Two of these pieces carry the spray boom of a cleaning drone below its front crossbar, a 20 mm aluminium tube that must not be drilled here. The boom's 16 mm cross tube lies parallel to the bar, 17 mm ahead of its axis and 30 mm below, and pitches through 30° in a flanged plastic bush of 18 mm outside diameter, 24 mm flange and 12 mm overall length. The actuator that tilts the boom can load each hanger with 100 N in any direction across the bar, spray is constant, and 200 are needed a year.

Two parallel bores 34.5 mm apart are all this piece is about, so I mill it from 10 mm 6061-T6 plate and ream both.

The lower bore, 18 mm, takes the bush. With 10 mm of length, 100 N is 0.6 MPa on its seat. About 5 mm of metal surrounds it, and 15.5 mm stand between the two bores.

The upper bore grips the crossbar. It is 20 mm, slit 3 mm wide toward the rear, away from the boom, and an M4 screw 17 mm from the axis closes it. The screw goes in from above and threads 6.5 mm into the lower jaw.

Only friction stops the hanger from turning on the bar. The worst case is 100 N × 34.5 mm = 3.5 N m, so I want the grip checked on the first boom with the screw at its set torque. The outline follows the bores with generous radii, which the cutter makes in one pass.

CAD program (CadQuery, mm):

```python
"""Boom hanger."""

import cadquery as cq

BEAM_Y = 45
LEG_HALF = 340
BAR_D = 20
LOWER_BAR_Z = 128
CLAMP_T = 10
CLAMP_R = 15
CLAMP_JAW = (24, 12)
CLAMP_SCREW = 17
SLIT = 3
BOOM_Y = -312
BOOM_Z = 98
PITCH = 0.7  # M4, coarse

FRONT_LEG = BEAM_Y - LEG_HALF

BOOM_FROM_BAR = (BOOM_Y - FRONT_LEG, BOOM_Z - LOWER_BAR_Z)
BOOM_BUSH = (18, 24, 12)  # seat, flange, length

(y, z), (jaw, high) = BOOM_FROM_BAR, CLAMP_JAW
# a third number at a point rounds that corner
outline = [(jaw, -high - 4), (jaw, high), (10, high, 6), (6, CLAMP_R, 6), (-11, CLAMP_R, 13), (y - 14, z + 3, 14), (y - 14, z - 14, 12), (y + 10, z - 14, 11), (8, -high - 4, 6)]

part = cq.Workplane("YZ").polyline([point[:2] for point in outline]).close().extrude(CLAMP_T / 2, both=True)
for corner in outline:
    if len(corner) > 2:
        part = part.edges(cq.selectors.NearestToPointSelector((0, *corner[:2]))).fillet(corner[2])

# clamp slit
slit = cq.Workplane("XY").box(2 * CLAMP_T, jaw + 1, SLIT, centered=(True, False, True))

# bar and boom bush bores
bores = (
    cq.Workplane("YZ")
    .circle(BAR_D / 2)
    .moveTo(y, z)
    .circle(BOOM_BUSH[0] / 2)
    .extrude(CLAMP_T / 2, both=True)
)

# pinch screw: clearance above the slit, tapped blind below it
clearance = cq.Workplane("XY", origin=(0, CLAMP_SCREW, high)).circle(4.5 / 2).extrude(-(high - SLIT / 2))
below_slit = cq.Workplane("XY", origin=(0, CLAMP_SCREW, -SLIT / 2))
thread = below_slit.circle(4 / 2).extrude(-9)
tap_drill = below_slit.circle((4 - PITCH) / 2).extrude(-(9 + 2 * PITCH))

result = part.cut(slit).cut(bores).cut(clearance).cut(thread).cut(tap_drill)
```
